This part closes a small water tank from below and holds it in a window robot. Datum: the middle of the tank's lower rim, heights upward.

The tank is ABS, 69.5 x 27 mm outside with 4 mm corners and 1.6 mm walls, open at the bottom. The chassis offers two 5 mm screw seats for ST2.2 tapping screws at (-24.75, 18.5) and (17.25, 18.5), and two rests at (-26.75, -8) and (21.25, -3), all at height -2. The tank holds water in any position and is never opened again.

If the robot falls into its safety rope it is stopped at 540 m/s². With the full tank at 0.06 kg, that presses it toward the chassis with 32 N. Two tanks per robot, 120,000 a year.

Because the tank is never reopened, a weld is the simplest lasting seal. The floor is moulded in ABS like the tank, so the two melt together ultrasonically. As moulded, a ridge 0.8 mm wide and 0.6 high runs under the middle of the tank's wall, standing in a shallow well. The well takes the melt, and the faces close flat.

The plate is 2 mm thick, which fills the height down to the chassis seats. Inside the rim a tongue 1.5 mm high, with 0.1 mm of clearance a side, locates the tank while it is welded.

Two ears 7 mm wide reach out to the screws, each with a 2.5 mm hole. The rests stand close to the tank's middle, so the two ears take only about a quarter of the 32 N. Each then carries 4 N, 5 mm beyond the tank's edge: 4 x 5 / 4.67 mm³ = 4 MPa, well below what ABS bears. With the ears on the floor, the tank itself needs no screw bosses that could leak.

The model, in build123d:

```python
"""Tank floor. Welded under the tank."""

import math
from build123d import *

DRAFT = 1
RIB_DRAFT = 0.5
THIN = 1.6
SMALL_CLEAR = 2.5
BEAD, MELT_WELL = (0.8, 0.6), (1.1, 0.24)  # energy director of the ultrasonic welds, and the well that it stands in: width and height
ADD, CUT = Mode.ADD, Mode.SUBTRACT
TANK_AT = (62.75, -85)
TANK = (69.5, 27, 24.9)
TANK_R = 4
LID_T = 2
TANK_SCREWS = [(38, -66.5), (80, -66.5)]


def drafted(z0, z1, mode=ADD, draft=DRAFT, sketch=None):
    """Extrudes the sketch just drawn from z0 to z1, narrowing on the way."""
    solid = extrude(sketch, amount=abs(z1 - z0), taper=draft, mode=Mode.PRIVATE)
    add(Pos(0, 0, z0) * (solid if z1 > z0 else solid.mirror(Plane.XY)), mode=mode)


def posts(spots, d, z0, z1, mode=ADD, draft=RIB_DRAFT):
    """Round bosses or cored holes from z0 to z1, d across at z1 and wider at z0."""
    high = abs(z1 - z0)
    radii = (d / 2 + high * math.tan(math.radians(draft)), d / 2)
    with Locations(*[(x, y, (z0 + z1) / 2) for x, y in spots]):
        if draft:
            Cone(*(radii if z1 > z0 else radii[::-1]), high, mode=mode)
        else:
            Cylinder(d / 2, high, mode=mode)


def holes(spots, d, z0, z1):
    posts(spots, d, z0, z1, CUT, 0)


def energy_director(seam, z, up=1):
    """A ridge along seam(width), as moulded: the weld melts it into its well, and leaves the face flat."""
    floor = z - up * MELT_WELL[1]
    extrude(Pos(0, 0, z) * seam(MELT_WELL[0]), MELT_WELL[1], dir=(0, 0, -up), mode=CUT)
    drafted(floor, floor + up * BEAD[1], draft=30, sketch=seam(BEAD[0]))


def tank_seam(width):
    """Under the middle of the tank's wall."""
    with BuildSketch() as strip:
        for inset, mode in (((THIN - width) / 2, ADD), ((THIN + width) / 2, CUT)):
            RectangleRounded(TANK[0] - 2 * inset, TANK[1] - 2 * inset, TANK_R - inset, mode=mode)
    return strip.sketch


welded = True  # as it sits in the robot; False gives the part to mould, with the ridge and its well

spots = [(x - TANK_AT[0], y - TANK_AT[1]) for x, y in TANK_SCREWS]
inner = (TANK[0] - 2 * THIN - 0.2, TANK[1] - 2 * THIN - 0.2)
with BuildPart() as floor:
    with BuildSketch():
        RectangleRounded(*TANK[:2], TANK_R)
        for x, y in spots:
            SlotCenterPoint((x, y - 4), (x, y), 7)
    extrude(amount=-LID_T)
    with BuildSketch():  # tongue that locates the tank
        RectangleRounded(*inner, TANK_R - THIN)
        RectangleRounded(inner[0] - 2.4, inner[1] - 2.4, 1.2, mode=CUT)
    drafted(0, 1.5)
    if not welded:
        energy_director(tank_seam, 0)
    holes(spots, SMALL_CLEAR, -LID_T, 0)

result = floor.part
```
